Three buckets hang in this frame at the top of a pedal bin, and the lid is hinged on it. Heights are from its top face; x and y from the middle, y to the rear.

- It snaps onto a 0.5 mm steel tube, 450 x 240 mm outside, top edge at −2.5. Tongues 20 mm wide at x ±105 and ±165, front and rear, lean 2.3 mm inward, tips at −18.3. The tube's rear has slits at x ±71.5, 29 mm deep, and a middle notch 36 x 65 mm.
- Buckets: pitch 148 mm, bodies 138 x 215 mm, flanges 145 x 224 mm, 90 N each.
- Hinge pin: 5 mm, at y 151, height +5. On it sit a 32 mm wide lug at x 0, a damper's 8 mm square rotor at x −45.3, which must not turn, and a spring from x 54 to 70.
- The lid's cheeks are 147 mm apart inside. Its tail edge, 25 mm behind the pin and 2 mm above it when shut, must stop at 105° open.
- A 5 mm wire loop, 30 mm wide, rises to the lug.
- The hinge may pull up with 400 N. 60,000 a year.

One polypropylene moulding with 2.5 mm walls can combine frame, ledge and hinge.

Each bucket gets an opening 216.5 mm deep. The flange laps the ledge by 3.75 mm front and rear, and the ledge lies 10 mm below the top face. Ribs under the two cross bars stiffen the long sides.

The tube's edge enters a groove, and its eight tongues catch on the sills of windows in the spigot. Cores from the rear form these windows, through notches in the rear band.

The hinge sits on a housing 146 mm wide, so it fits between the lid's cheeks. Its side walls run through the tube's slits to the cross bars, which then bear the hinge's moment. Three knuckles carry the pin, and a square socket holds the rotor. A 33 mm channel lets the wire loop up to the lug. The housing's rear wall stands where the lid's tail meets it at 105°.

Four low corner lips centre the shut lid.

The model, in FreeCAD:

```python
"""Top rim."""

import FreeCAD as App
import Part
from FreeCAD import Vector
from math import radians, tan

WIDTH, DEPTH, CORNER, BAND, EDGE = 460, 250, 38, 20, 1
WALL, RIB, ROOT, DRAFT, RIB_DRAFT = 2.5, 1.5, 0.7, 1, 0.5
PLAY = 0.2  # in loose fits
SHELL_INSET = 5
SHEET = 0.5
SHELL_PLAY = 1.2
NOTCH_W = 36
LANCE_W = 20
LANCE_L = 9
LANCE_EDGE = 7
LANCE_X = (105, 165)
KEEPER_X = 22
KEEPER_LEAD = 7
KEEPER_GAP = 0.3
RIM_KEEPER = 17
RIM_INSET = 8.5
LIP_INSET = 3.5
LIP_H = 3
LIP_X = 116
LIP_Y = 82
LEDGE, OPENING_W, OPENING_D, CROSS_H = 10, 139.5, 216.5, 30  # the buckets hang in three openings
TILT_ROOM = 2  # more in the outer openings, for a bucket that tilts on its handle
HOUSING_W, HOUSING_H, CHANNEL_W, JAW_ROOM, KNUCKLE_T, KNUCKLE_R = 146, 76, 33, 12, 3, 6
HINGE_Y = 151
HINGE_UP = 5
PIN_HOLE = 5.3
DAMPER_L = 26
ROTOR_SQUARE = 8
ROTOR_L = 10
RING_R = 10.5
HOOD_W = 153
LID_STANDS = 105
TAIL = 25
TAIL_Z = 7
PITCH = 148
BUCKET_TIGHT = 5
FLANGE_ROUND = 30
TAB_OUT = 1.8
SPIGOT = SHELL_INSET + SHEET + SHELL_PLAY
X_AXIS, Y_AXIS, Z_AXIS = Vector(1, 0, 0), Vector(0, 1, 0), Vector(0, 0, 1)
TAIL_STANDS = App.Rotation(X_AXIS, -LID_STANDS).multVec(Vector(0, TAIL, TAIL_Z - HINGE_UP))  # from the hinge
HOUSING_Y = HINGE_Y + TAIL_STANDS.y - (HINGE_UP + TAIL_STANDS.z) * tan(radians(RIB_DRAFT))  # the standing lid's tail bears on this wall
HOUSING_WALL_X, SOCKET_X = (HOUSING_W - KNUCKLE_T) / 2, DAMPER_L + PLAY + (ROTOR_L - HOOD_W) / 2


def place_at(x, y, z, axis=Z_AXIS, angle=0):
    """A placement at x, y, z, turned about an axis."""
    return App.Placement(Vector(x, y, z), App.Rotation(axis, angle))


LANCES = [place_at(0, 0, 0, Z_AXIS, turn) * place_at(side * x, DEPTH / 2 - SHELL_INSET, 0)
          for turn in (0, 180) for side in (-1, 1) for x in LANCE_X]
ENDS = [place_at(0, 0, 0, Z_AXIS, turn) * place_at(0, WIDTH / 2 - SHELL_INSET, 0) for turn in (90, 270)]
BAYS = [place_at(-PITCH, 0, 0), place_at(0, 0, 0), place_at(PITCH, 0, 0, Z_AXIS, 180)]


def level(part, *heights):
    """The edges that lie at those heights."""
    return [e for e in part.Edges if any(abs(e.CenterOfMass.z - z) < 0.01 for z in heights)]


def frustum(w0, d0, w1, d1, height):
    """w0 by d0 on z = 0, and w1 by d1 at the height."""
    wedge = Part.makeWedge(-w0 / 2, 0, -d0 / 2, -d1 / 2, -w1 / 2, w0 / 2, height, d0 / 2, d1 / 2, w1 / 2)
    return wedge.rotated(Vector(0, 0, 0), X_AXIS, 90)


def block(w, d, r, z0, z1, lean=DRAFT, x=0, y=0):
    """w by d at z0 with corners r; it narrows toward z1, or widens if the lean is negative."""
    height = abs(z1 - z0)
    inset = height * tan(radians(lean))
    if r:
        inner_w, inner_d = w - 2 * r, d - 2 * r
        pieces = [frustum(inner_w, d, inner_w, d - 2 * inset, height)]
        for turn, i, j in ((0, 1, 1), (90, -1, 1), (180, -1, -1), (270, 1, -1)):
            corner = Part.makeCone(r, r - inset, height, Vector(0, 0, 0), Z_AXIS, 90)
            corner = corner.rotated(Vector(0, 0, 0), Z_AXIS, turn)
            pieces.append(corner.translated(Vector(i * inner_w / 2, j * inner_d / 2, 0)))
        part = frustum(w, inner_d, w - 2 * inset, inner_d, height).multiFuse(pieces).removeSplitter()
    else:
        part = frustum(w, d, w - 2 * inset, d - 2 * inset, height)
    if z1 < z0:
        part = part.rotated(Vector(0, 0, 0), X_AXIS, 180)
    return part.translated(Vector(x, y, z0))


def plan(inset, z0, z1, lean=DRAFT):
    """A block with the bin's outline, less an inset."""
    return block(WIDTH - 2 * inset, DEPTH - 2 * inset, CORNER - inset, z0, z1, lean)


def tub(w, d, round_r, tight_r, z0, z1):
    """A block with a bucket's outline: round corners toward -x, tight ones toward +x."""
    part = Part.makeBox(w, d, abs(z1 - z0), Vector(-w / 2, -d / 2, min(z0, z1)))
    middle = (z0 + z1) / 2
    part = part.makeFillet(round_r, [e for e in level(part, middle) if e.CenterOfMass.x < 0.01 - w / 2
                                     and abs(e.CenterOfMass.y) > d / 2 - 0.01])
    return part.makeFillet(tight_r, [e for e in level(part, middle) if e.CenterOfMass.x > w / 2 - 0.01
                                     and abs(e.CenterOfMass.y) > d / 2 - 0.01])


def rib(points, thick, root, eye=None):
    """A drafted rib on the YZ plane, so thick at the height of its root; eye (y, z, r) adds a round end."""
    heights = [z for _, z in points] + ([eye[1] - eye[2] - 1, eye[1] + eye[2] + 1] if eye else [])
    outline = [Vector(-thick, y, z) for y, z in points]
    part = Part.Face(Part.makePolygon(outline + outline[:1])).extrude(Vector(2 * thick, 0, 0))
    if eye:
        centre = Vector(-thick, eye[0], eye[1])
        # its seam lies toward +y, where the rib's back runs into the round
        part = part.fuse(Part.makeCylinder(eye[2], 2 * thick, centre, X_AXIS).rotated(centre, X_AXIS, -90))
    return part.common(block(thick, 2 * WIDTH, 0, root, max(heights, key=lambda z: abs(z - root)), RIB_DRAFT))


def keepers(height):
    """Two ribs that lead in, and back, a shell wall whose outside is y = 0 and whose edge stands on z = 0."""
    front = SHELL_INSET - WALL + PLAY
    keeper = rib([(KEEPER_GAP, 0), (front, 0), (front, height), (KEEPER_GAP + PLAY / 2, height - KEEPER_LEAD)], RIB, 0)
    return Part.makeCompound([keeper.translated(Vector(x, 0, 0)) for x in (-KEEPER_X, KEEPER_X)])


def lance_cores():
    """From behind, under the rim's ledge, they make the windows of its spigot on whose sills the lances catch."""
    return [block(LANCE_W + 3, 2 * DEPTH, 0, -WALL - LANCE_EDGE - LANCE_L - PLAY / 2, -LEDGE - WALL - 1, 0, side * x, DEPTH / 2 + SPIGOT - 0.5)
            for side in (-1, 1) for x in LANCE_X]


def housing_rooms():
    """Open to the top of the hinge housing: the rod's channel, with a back and a floor, and the room for lug and damper."""
    front, back = DEPTH / 2 - SHELL_INSET + 2 * PLAY, HOUSING_Y - KNUCKLE_T
    return [block(CHANNEL_W, back - front, 0, 0, WALL - HOUSING_H, RIB_DRAFT, y=(front + back) / 2),
            block(CHANNEL_W, 2 * RING_R, 0, 0, -JAW_ROOM, RIB_DRAFT, y=HINGE_Y),
            block(DAMPER_L, 2 * RING_R + 1, 0, 0, HINGE_UP - RING_R - 0.5, 3, SOCKET_X - (ROTOR_L + DAMPER_L + PLAY) / 2, HINGE_Y)]


box, socket, skirt = (HOUSING_W - CHANNEL_W) / 2, ROTOR_SQUARE + 2 * WALL, DEPTH / 2 - WALL / 2
knuckle = [(HINGE_Y - 3 * KNUCKLE_R, 0), (HINGE_Y + KNUCKLE_R, 0), (HINGE_Y + KNUCKLE_R, HINGE_UP), (HINGE_Y - 0.7 * KNUCKLE_R, HINGE_UP + 0.7 * KNUCKLE_R)]

# they centre the shut lid
lips = plan(LIP_INSET, 0, LIP_H, 5)
lips = lips.cut(plan(LIP_INSET + WALL, LIP_H, 0, 5))
lips = lips.cut(block(2 * LIP_X, 2 * DEPTH, 0, 0, LIP_H, -30))
lips = lips.cut(block(2 * WIDTH, 2 * LIP_Y, 0, 0, LIP_H, -30))

# three knuckles, and a square socket that holds the damper's rotor
hinge = block(ROTOR_L, socket, 0, HINGE_UP - socket / 2, HINGE_UP + socket / 2, RIB_DRAFT, SOCKET_X, HINGE_Y)
hinge = hinge.makeFillet(WALL, [e for e in level(hinge, HINGE_UP + socket / 2) if abs(e.CenterOfMass.x - SOCKET_X) < 0.01])
for x in (-(CHANNEL_W + KNUCKLE_T) / 2, (CHANNEL_W + KNUCKLE_T) / 2, HOUSING_WALL_X):
    hinge = hinge.fuse(rib(knuckle, KNUCKLE_T, 0, (HINGE_Y, HINGE_UP, KNUCKLE_R)).translated(Vector(x, 0, 0)))
socket_rib = rib([knuckle[0], (HINGE_Y, 0), (HINGE_Y, HINGE_UP + socket / 2 - PLAY), (HINGE_Y - socket / 2 + 1, HINGE_UP + socket / 2 - 1)], KNUCKLE_T, 0)
for side in (-1, 1):
    hinge = hinge.fuse(socket_rib.translated(Vector(SOCKET_X + side * (ROTOR_L - KNUCKLE_T - PLAY) / 2, 0, 0)))
hinge = hinge.cut(Part.makeCylinder(PIN_HOLE / 2, HOOD_W, Vector(-HOOD_W / 2, HINGE_Y, HINGE_UP), X_AXIS))
square = ROTOR_SQUARE + PLAY
hinge = hinge.cut(Part.makeBox(2 * ROTOR_L, square, square, Vector(SOCKET_X - ROTOR_L, HINGE_Y - square / 2, HINGE_UP - square / 2)))

# a box, open below, on each side of the rod's channel
housing = block(HOUSING_W, 2 * HOUSING_Y, 0, 0, -HOUSING_H, RIB_DRAFT)
for side in (-1, 1):
    housing = housing.cut(block(box - 2 * KNUCKLE_T, 2 * (HOUSING_Y - KNUCKLE_T), 0, -WALL, -HOUSING_H, -RIB_DRAFT, side * (CHANNEL_W + box) / 2))
housing = housing.cut(block(WIDTH, 2 * DEPTH, 0, 0, -HOUSING_H, -RIB_DRAFT, y=3 * PLAY - SHELL_INSET - DEPTH / 2))
housing = housing.fuse(block(KNUCKLE_T, HOUSING_Y - 1 - skirt, 0, -WALL, -BAND, RIB_DRAFT, SOCKET_X, (HOUSING_Y - 1 + skirt) / 2))
for side in (-1, 1):  # its side walls run on through the shell, so that the cross bars bear the hinge's moment
    housing = housing.fuse(block(WALL, 2 * (SHELL_PLAY + SHEET + 1), 0, -WALL, -CROSS_H, RIB_DRAFT, side * HOUSING_WALL_X, DEPTH / 2 - SHELL_INSET))

rim = plan(0, 0, -BAND, RIB_DRAFT)
rim = rim.makeFillet(EDGE, level(rim, 0))
rim = rim.cut(plan(WALL + PLAY, -WALL, -BAND, -RIB_DRAFT))
rim = rim.fuse(plan(SPIGOT, -WALL, -CROSS_H, RIB_DRAFT))
rim = rim.cut(plan(RIM_INSET, 0, -LEDGE))
rim = rim.cut(plan(SPIGOT + WALL, -CROSS_H, -LEDGE - WALL, RIB_DRAFT)).removeSplitter()
rim = rim.makeFillet(ROOT, level(rim, -LEDGE, -LEDGE - WALL))
for bay, room in zip(BAYS, (TILT_ROOM, 0, TILT_ROOM)):
    opening = tub(OPENING_W + room, OPENING_D, FLANGE_ROUND, BUCKET_TIGHT, -LEDGE, -BAND)
    opening.Placement = bay * place_at((room - TAB_OUT) / 2, 0, 0) * opening.Placement
    rim = rim.cut(opening)
for side in (-1, 1):  # ribs under the cross bars keep the long sides from twisting
    rim = rim.fuse(block(WALL, DEPTH - 2 * SPIGOT - WALL, 0, -LEDGE - WALL, -CROSS_H, RIB_DRAFT, side * PITCH / 2))
rim = rim.cut(block(NOTCH_W, DEPTH / 2, 0, -CROSS_H, -BAND, 5, y=DEPTH / 2))  # clears the rod's knees
rim = rim.fuse(lips).fuse(housing)
for room in housing_rooms():
    rim = rim.cut(room)
rim = rim.fuse(hinge)
for core in lance_cores():
    rim = rim.cut(core)
for side in (-1, 1):  # notches in the rear band
    for x in LANCE_X:
        rim = rim.cut(block(LANCE_W + 3, 2 * WALL, 0, -BAND, -LEDGE - 2 * WALL, 0, side * x, skirt))
pair = keepers(RIM_KEEPER)
for place in LANCES + ENDS:
    keeper = pair.copy()
    keeper.Placement = place_at(0, 0, -WALL) * place * place_at(0, 0, 0, Y_AXIS, 180)
    rim = rim.fuse(keeper)

result = rim.removeSplitter()
Part.show(result)
```
